- One of two links that keep a wheelchair's backrest upright while the seat rises to standing; 200 a year.
- Two pivots, 460 mm apart, on shoulder screws 12 mm across and 12 mm long. A 2 mm washer and one 1 mm bush flange share that length.
- Lined bushes: 14 mm outside, 9 mm long.
- The link swings 80° beside a seat rail. The rail's edge comes within 38 mm of the line through the pivots, and 25 mm must stay free for a finger.
- Compression up to 6,000 N, when the back is blocked a third of the way down and its actuator pushes at its peak.
- An M6 thread 275 mm from the lower pivot, for an optional thigh support.
- Outdoor use.

The shoulder screws leave 9 mm for the link, so its eyes are 8 mm thick, with the rest for paint and play. S355 is laser-cut and needs no bending.

Each eye is 25 mm across, which leaves 5.5 mm of steel round the 14 mm bush seat and 38 - 12.5 = 25.5 mm to the rail. Eyes of 28 mm would leave only 24 mm, 1 mm short for a finger. A straight bar 25 mm wide would clear the rail too, but would come within 22 mm of the ends of the seat's tubes when the user sits. The waist is therefore 18 mm, which leaves 25 mm to the tubes and 29 mm to the rail. Fillets of 12 mm join waist and eyes.

Under compression a slender link buckles sideways, across its thickness. Taken as pinned at both ends, a waist 8 mm thick would hold π² × 210,000 × 768 / 460² = 7,500 N, which is only 1.25 times the load. A push 2 mm off the middle of the plate's thickness would stress it to over 400 N/mm², and S355 yields at 355.

So the link is cut from 10 mm plate, and its eyes are milled to 8 mm on the washers' side to fit the screws. It holds π² × 210,000 × 1,500 / 460² = 14,700 N, 2.4 times the load. The milling puts the middle of the eyes 1 mm off that of the waist. Even so, the same off-centre push stresses the link to less than 220 N/mm², beside the M6 thread. The milled faces reach 14 mm from the pivots, clear of the washers, and end in a 1 mm radius. Turned over, the same link serves the other side.

Both bush seats are reamed in one jig. A pair of links must match in length, or the backrest would twist as it rises.

The part in CadQuery (millimetres):

```python
"""Parallel link."""

import cadquery as cq

BUSHES = {12: (14, 9, 20, 1), 16: (18, 12, 24, 1), 20: (23, 11.5, 30, 1.5)}  # bore: seat, length, flange across, flange thick
SEAT_L = 460
LINK_T, EYE_T = 10, 8  # the eyes are milled on the washers' side, to fit the shoulder screws
LINK_SCREW_S = 275  # along the link; it closes the thread for a thigh support


def link(length, waist, eye):
    ends = [(0, 0), (0, length)]
    eyes = cq.Workplane("XY").pushPoints(ends).circle(eye).extrude(LINK_T)
    return (
        cq.Workplane("XY")
        .moveTo(0, length / 2)
        .rect(waist, length)
        .extrude(LINK_T)
        .union(eyes)
        .edges("|Z")
        .filter(lambda e: abs(abs(e.Center().x) - waist / 2) < 1e-4)
        .fillet(12)
        .pushPoints(ends)
        .circle(BUSHES[12][0] / 2)
        .cutBlind(LINK_T)
    )


milling = (
    cq.Workplane("XY", origin=(0, 0, EYE_T))
    .pushPoints([(0, 0), (0, SEAT_L)])
    .rect(30, 28)
    .extrude(LINK_T)
)

bar = (
    link(SEAT_L, 18, 12.5)
    .cut(milling)
    .edges("|X")
    .edges("<Z")
    .fillet(1)  # where the milled faces end
    .pushPoints([(0, LINK_SCREW_S)])
    .circle(6 / 2)  # M6
    .cutBlind(LINK_T)
)

result = bar
```
